- One half of a hollow globe ball, 175 mm outside, that is covered with a pasted paper map. Mass: 100 g at most.
- Datum: the ball's centre, with the equator as the joint plane.
- The other half has a rebate inside its rim: 86.55 mm radius at the equator, narrowing at 5° a side, 3.5 mm deep. The joint is permanent, and its step must stay under 0.2 mm.
- At the pole, a plastic bearing disc seats on a plane 86.7 mm from the centre. Its stem is 6.5 mm long and 9.1 mm across, with ribs to 9.3 mm, and must hold by its fit. The disc hides the surface out to 13.5 mm radius.
- A 50 N press on the ball puts 31 N along the stem and 20 N across it.
- Moulds open in a straight line, without side cores.
- 30,000 a year.

PP, injection moulded, keeps this half light: a 2 mm wall gives under 90 g. A dome open at the equator draws straight off its core.

The rim carries a lip 3 mm high and 1.2 mm thick at its root. Its outside has the rebate's 5° taper, which centres the halves, but starts at 86.7 mm radius, 0.15 mm too large a side. Spin welding melts that excess until the shoulders meet. The lip stops 0.5 mm short of the rebate's floor and leaves room for melt. A 0.3 mm chamfer leads it in. Outside flash is scraped flush for the paper. Paste does not wet bare PP, so the welded ball is flame treated to 40 mN/m before the map goes on.

The pole is flattened at 86.7 mm to seat the disc. Behind it a boss, 12 mm across and 1.5 mm thick, makes the 9 mm bore 8 mm deep, so it houses the whole stem. The boss has 1° of draft and a 0.6 mm root fillet.

The part in CadQuery (millimetres):

```python
"""South shell."""

from math import asin, cos, radians, sin, sqrt, tan
import cadquery as cq

BALL_D = 175
BALL_R = BALL_D / 2
WALL = 2
DRAFT = 1
POLE_Z = BALL_R - 0.8  # flat seat under the pole disc
BOSS_D, BOSS_BORE, BOSS_L = 12, 9, 8
ROOT_R = 0.6  # inside corners
LIP_T, LIP_H, LIP_TAPER, LIP_LEAD = 1.2, 3, 5, 0.3
LIP_R = BALL_R - WALL + LIP_T


def dome(radius, flat):
    """Half a ball on its equator, with a flat at the pole."""
    mid = asin(flat / radius) / 2
    return (
        cq.Workplane("XZ")
        .lineTo(radius, 0)
        .threePointArc(
            (radius * cos(mid), radius * sin(mid)),
            (sqrt(radius**2 - flat**2), flat),
        )
        .lineTo(0, flat)
        .close()
        .revolve(360, (0, 0, 0), (0, 1, 0))
    )


def plain_shell():
    """What both shells share: the wall, and the boss for the pole disc."""
    ceiling = POLE_Z - WALL
    boss = (
        cq.Workplane("XY", origin=(0, 0, POLE_Z - BOSS_L))
        .circle(BOSS_D / 2)
        .extrude(BOSS_L - WALL, taper=-DRAFT)
    )
    boss_root = cq.selectors.BoxSelector(
        (-BOSS_D / 2 - 1, -BOSS_D / 2 - 1, ceiling - 0.1),
        (BOSS_D / 2 + 1, BOSS_D / 2 + 1, ceiling + 0.1),
        boundingbox=True,
    )
    return (
        dome(BALL_R, POLE_Z)
        .cut(dome(BALL_R - WALL, ceiling))
        .union(boss)
        .edges(boss_root)
        .fillet(ROOT_R)
        .faces(">Z")
        .workplane(origin=(0, 0, POLE_Z))
        .hole(BOSS_BORE)
    )


plain, inner = plain_shell(), BALL_R - WALL
tip = (LIP_R - LIP_H * tan(radians(LIP_TAPER)), -LIP_H)
lip = (
    cq.Workplane("XZ")
    .polyline(
        [
            (inner, 0),
            (inner + LIP_H * tan(radians(DRAFT)), -LIP_H),
            (tip[0] - LIP_LEAD, tip[1]),
            (
                tip[0] + LIP_LEAD * sin(radians(LIP_TAPER)),
                tip[1] + LIP_LEAD * cos(radians(LIP_TAPER)),
            ),
            (LIP_R, 0),
        ]
    )
    .close()
    .revolve(360, (0, 0, 0), (0, 1, 0))
)

result = plain.union(lip)
```
